A server rack's front rail stops short of the baffle above it. This piece closes the hole from behind.

- Datum: the rail's inner side; heights from a line 8.45 mm below the top of the last rack unit.
- The rail's front runs 40 mm inward from its side and ends anywhere from 8.45 to 19.45.
- The baffle's face surrounds the hole: its side edge is 42 mm inward, its lower edge at height 30.
- Rail front and baffle have their backs in one plane. A steel backing plate stands 4.2 mm behind it.
- Below 8.45, gear reaches to 23.7 mm from the rail's side.
- Outside the rail's side, another foam seal continues the closure.
- Left and right corners both need it: 6,000 a year in all.

The rail's end moves by 11 mm, so the seal must overlap it rather than butt against it. I make a flat pad of self-adhesive foam, 6 mm thick. In the 4.2 mm space it is squeezed by 1.8 mm, or 30%, against the backs of rail and baffle.

The outline follows the hole. It reaches 46 mm inward and up to height 34, which laps the baffle by 4 mm on both edges. Its lower end is at 0, so next to its side even the shortest rail is lapped by 8.45 mm. Below the last unit's top the pad narrows to 23 mm, to stay clear of the gear; farther in, the shortest rail only meets it edge to edge, which is to be tested. On the outside it runs 1 mm past the rail's inner side, to press into the neighbouring foam.

One steel-rule die blanks both hands from sheet, fed liner up for one and liner down for the other.

The model, in FreeCAD:

```python
"""Corner seal."""

import FreeCAD as App
import Part
from FreeCAD import Vector

U = 44.45
CLEAR_H = 42 * U
RAIL_X, RAIL_T = 267, 2  # outer side and thickness of a rail
INNER_R = 0.8
FOAM_W = 30
BITE = 1  # foam is oversize wherever it butts, and is drawn into its neighbour
SIDE_END = 925
CROSS_NECK = 446
LEG_X = RAIL_X - RAIL_T
STEP_X = -23
PAD_T = 6
PAD_LAP = 4
PAD_X, PAD_TOP = CROSS_NECK / 2 - PAD_LAP - LEG_X, FOAM_W + PAD_LAP


def stepped(right, step, bottom):
    """Corners of the corner seal."""
    return [(STEP_X, bottom), (right, bottom), (right, PAD_TOP), (PAD_X, PAD_TOP), (PAD_X, step), (STEP_X, step)]


PAD = stepped(BITE, CLEAR_H / 2 - SIDE_END, 0)

points = [Vector(x, y, 0) for x, y in PAD]
outline = Part.makePolygon(points + points[:1])
pad = Part.Face(outline).extrude(Vector(0, 0, PAD_T))
upright = [e for e in pad.Edges if abs(e.Vertexes[0].Z - e.Vertexes[-1].Z) > PAD_T / 2]
result = pad.makeFillet(INNER_R, upright)

Part.show(result)
```
